Design the inboard cover of a robot's hub-motor wheel. It turns with the rim at 116 rpm and carries one of the wheel's two bearings on a fixed 17 mm axle.

Datum: the rim's side face, plus pointing out of the motor.
- Rim: bore 125 mm, six M3 threads on a 136 mm circle, inside a recess of 145.6 mm.
- Bearing 6003 (35 × 10 mm): from −7 to +3. Its outer ring turns with the cover.
- Shaft seal 30 × 7 mm: from +3 to +10.
- Encoder ring, bore 43, outside 51, 5 mm wide: from −7 to −2, bonded on.
- Inside, the encoder reader's screw heads reach 0 within a 71 mm circle; the windings reach −2 further out.
- Outside, the wheel's fixed support starts at +17.

The bearing puts 360 N across and 120 N along the axle into the cover. Floors are mopped, so the joint must seal. 200 a year.

Bearing seat, seal bore, encoder seat and rim spigot must all run true to one axis, which makes this a turned part. I use 6061-T6: light, quick to cut, and anodised against damp. The screw holes are drilled and countersunk afterwards.

A 145 mm flange, 4 mm thick, lies in the rim's recess. A spigot 2 mm long and 0.05 mm under the bore centres it. Six sunk M3 screws hold it, with sealant in the joint.

The bearing's outer ring turns with the load standing still, so it must not creep. Its seat is 34.985 mm, a light press, and ends on a shoulder. The seal sits behind it in a 30 mm bore, inside a 52 mm hub that reaches +10 and stays 7 mm off the fixed support.

The boss inside carries the encoder ring on 43 mm, with 4 mm of wall round the bearing and a step to locate the ring. Within 86 mm the floor is 1 mm deeper, which leaves 2 mm over the reader's screw heads.

CAD program (build123d, mm):

```python
"""Inner cover. z = 0 is the middle of the wheel: the rim's side face lies at z = -19, and out of the motor is toward -z."""

import math
from build123d import *

CLEAR = {3: 3.4, 4: 4.5, 5: 5.5, 6: 6.6}  # clearance holes
SUNK = 2.24  # ISO 10642 head, in diameters
LEAD_IN = 0.4
RIM_BORE = 128
RIM_W = 38
RIM_STEP_D = 125
COVER_D, COVER_T, COVER_PCD, COVER_SCREWS = 145, 4, 136, 6
SPIGOT, SPIGOT_BORE = 2, 119
INNER_DOME_D, INNER_DOME_FACE, INNER_DOME_R = 126, -24.5, 1
INNER_HUB_D, INNER_FACE, INNER_HUB_R = 52, -29, 3
INNER_BOSS_D, INNER_LAND_D, INNER_ROOM_D, INNER_ROOM = 43, 48, 86, -21
COVER_FLOOR = 20
BEARING_D = 35
BEARING_W = 10
INNER_BEARING = -22
SEAL_D = 30
RING_W = 5
INNER_BOSS_END = INNER_BEARING + BEARING_W


def polar(r, angle):
    return r * math.cos(math.radians(angle)), r * math.sin(math.radians(angle))


def near(vertices, points, within=0.5):
    return [v for v in vertices if any(math.dist((v.X, v.Y), p) < within for p in points)]


def outline(points, plane=Plane.XY):
    """A sketch through corners (u, v) or (u, v, radius)."""
    with BuildSketch(plane) as sketch:
        with BuildLine():
            Polyline(*[p[:2] for p in points], close=True)
        make_face()
        for p in points:
            if len(p) > 2:
                fillet(near(sketch.vertices(), [p[:2]], 0.01), p[2])
    return sketch.sketch


def turned(points):
    """A section through the z axis, from corners (r, z) or (r, z, radius)."""
    return outline(points, Plane.XZ)


COVER_HOLES = [polar(COVER_PCD / 2, k * 360 / COVER_SCREWS) for k in range(COVER_SCREWS)]
HOUSING_D = BEARING_D - 0.015  # M7: the turning outer rings are tight
SPIGOT_D = {1: RIM_BORE - 0.05, -1: RIM_STEP_D - 0.05}  # they slip in


def cover_edge(s):
    """Flange and spigot of a cover on the side s, from the dome inward."""
    face, tip, spigot, c = RIM_W / 2, RIM_W / 2 - SPIGOT, SPIGOT_D[s] / 2, LEAD_IN
    return [(r, s * z) for r, z in ((COVER_D / 2 - c, face + COVER_T), (COVER_D / 2, face + COVER_T - c), (COVER_D / 2, face), (spigot, face), (spigot, tip + c), (spigot - c, tip),
                                    (SPIGOT_BORE / 2, tip), (SPIGOT_BORE / 2, COVER_FLOOR))]


def cover_holes(s):
    with Locations(*[Pos(x, y, s * (RIM_W / 2 + COVER_T)) * Rot(90 - 90 * s, 0, 0) for x, y in COVER_HOLES]):
        CounterSinkHole(CLEAR[3] / 2, 3 * SUNK / 2, COVER_T, 90)


def dome(d, face, r):
    """A cover's outside, from its crown to its flange."""
    return [(d / 2, face, r), (d / 2, math.copysign(RIM_W / 2 + COVER_T, face))]


def inner_dome():
    """The inner cover is nearly flat, with a hub round the seal."""
    return [(INNER_HUB_D / 2, INNER_FACE, INNER_HUB_R), (INNER_HUB_D / 2, INNER_DOME_FACE), *dome(INNER_DOME_D, INNER_DOME_FACE, INNER_DOME_R)]


def inner_bore():
    r, c = HOUSING_D / 2, LEAD_IN
    return [(r + c, INNER_BOSS_END), (r, INNER_BOSS_END - c), (r, INNER_BEARING), (SEAL_D / 2, INNER_BEARING)]


def ring_seat():
    r, c = INNER_BOSS_D / 2, LEAD_IN
    return [(r - c, INNER_BOSS_END), (r, INNER_BOSS_END - c), (r, INNER_BOSS_END - RING_W)]


land, room, c = INNER_LAND_D / 2, INNER_ROOM_D / 2, LEAD_IN
with BuildPart() as cover:
    revolve(turned([(SEAL_D / 2, INNER_FACE + c), (SEAL_D / 2 + c, INNER_FACE), *inner_dome(), *cover_edge(-1), (room, -COVER_FLOOR), (room, INNER_ROOM),
                    (land, INNER_ROOM), (land, INNER_BOSS_END - RING_W), *ring_seat()[::-1], *inner_bore()]), Axis.Z)
    cover_holes(-1)

result = cover.part
```
